A stone polisher's bridge runs on two hollow side frames, each 4,800 mm long; this part is the inward face of one half of a frame, and a butt weld at mid-span, backed by a baffle, joins it to its twin. Measured from mid-span and the floor, a bar closes the frame's top from z = 854 mm, a middle leg ends under it at y = 840, z = 240, and a 12 mm foot plate carries the end leg at y = 2,100. A cross frame is held to the face by four M16 bolts at y = 695 and 755, z = 450 and 525, which screw into a pad behind it. The passing bridge puts 10.5 kN on each face. The shop's laser table takes 3 m, and 160 are needed a year in a wet, gritty hall.

A full-length face won't fit a 3 m laser table, so the face is split at mid-span and each half is 2,400 mm long. The weld between them has to go through the full 6 mm, as the sum below counts on the whole section there. As drawn, the edges are square and meet without a gap, and the baffle leaves only the outside to weld from, so both must first be ground there to a 30° bevel that leaves 1 mm at the root. That is done once the halves are paired, as the outside is a different side of the piece at each end. Each half is flat 6 mm S235, laser-cut and painted with its weldment.

From z = 240 to 854 it is a web 614 mm deep. Across mid-span the middle legs are 1,680 mm apart, where 10.5 kN gives 4.4 kN m, and over 6 × 614² / 6 = 377,000 mm³ that is 12 MPa, so strength doesn't call for thicker plate. The end leg, 180 mm wide, is cut in one with the face and runs down to the foot plate without a joint. Above it the end slopes out to the full length.

The four bolt holes are 19 mm, 3 mm over the bolts, so the bolts still pass if the pad is welded on up to 1.5 mm out of place. The mismatch between the two weldments is taken up in the cross frame's own 19 mm holes. With no bends and no countersinks, the same piece turned round fits either end of either frame.

CAD program (CadQuery, mm):

```python
"""Inner skin."""

import cadquery as cq

LOOSE = {6: 8, 8: 10, 12: 14.5, 16: 19}  # clearance holes between weldments
SIDE_HALF = 2400
SIDE_TOP = 870
SKIN = 6
TOP_BAR_T, FOOT_T, BELLY = 16, 12, 240
SKIN_TOP = SIDE_TOP - TOP_BAR_T
LEG_IN, LEG_OUT, KNEE_Z, BROW_Z = 2010, 2190, 400, 680
END_RIM = [(LEG_OUT, FOOT_T), (LEG_OUT, KNEE_Z), (SIDE_HALF, BROW_Z), (SIDE_HALF, SKIN_TOP)]
BELLY_RIM = [(0, BELLY), (LEG_IN, BELLY), (LEG_IN, FOOT_T)]
CROSS_Y = 725
FLANGE_BOLTS = [(y, z) for y in (-30, 30) for z in (450, 525)]


def make_inner_skin():
    return (
        cq.Workplane("YZ")
        .polyline(BELLY_RIM + END_RIM + [(0, SKIN_TOP)])
        .close()
        .pushPoints([(CROSS_Y + y, z) for y, z in FLANGE_BOLTS])
        .circle(LOOSE[16] / 2)
        .extrude(SKIN / 2, both=True)
    )


result = make_inner_skin()
```
